Round the glass window of an airborne laser scanner goes a frame that guards the glass's bare edge against knocks when the scanner is set down or packed. Measured down the scanner's sloping face from its upper edge, the glass runs from 17.3 to 40.7 mm, 90.2 mm wide above and 86.6 mm below, and is 1.5 mm thick; glass and frame both stick to the same 0.5 mm foam tape. The face is 96 mm wide at 14 mm and 91.2 mm at 44 mm, the beam leaves at up to 50° to each side, so nothing may stand more than 0.1 mm above the glass, and 120 are needed a year, for outdoor use.

Guarding an edge without standing above it means a flat ring as thick as the glass. I cut it by laser from 1.52 mm aluminium sheet, which ends 0.02 mm above the glass on the common tape, and anodise it against the weather. 

The opening follows the glass with a 0.3 mm gap all round, so the frame can shrink more than the glass in the cold, and the two are easy to place by eye.

Outside, the frame is 95.2 mm wide above and 90.8 mm below. It stays 0.2 to 0.4 mm inside the edges of the face, so it doesn't overhang them. But tape and sheet raise its front 2.02 mm above the face, and the square outer rim, as drawn, can still catch on a bag: its front edge must be deburred and rounded to 0.5 mm before anodising. That leaves strips 2 mm wide at the sides and 3 mm above and below, which is enough for the tape to hold a part that weighs a few grams. Rounded corners, 2 mm outside and 1 mm inside, finish it.

The part in CadQuery (millimetres):

```python
"""Window bezel."""

import cadquery as cq

LID_T = 1.52


def both(half):
    """The outline that is symmetric about x = 0."""
    return half + [(-x, y) for x, y in half[::-1]]


bezel = (
    cq.Workplane("XY")
    .polyline(both([(47.6, 14), (45.4, 44)]))
    .close()
    .extrude(LID_T)
    .edges("|Z")
    .fillet(2)
)
window = (
    cq.Workplane("XY")
    .polyline(both([(45.4, 17), (43.6, 41)]))
    .close()
    .extrude(LID_T)
    .edges("|Z")
    .fillet(1)
)

result = bezel.cut(window)
```
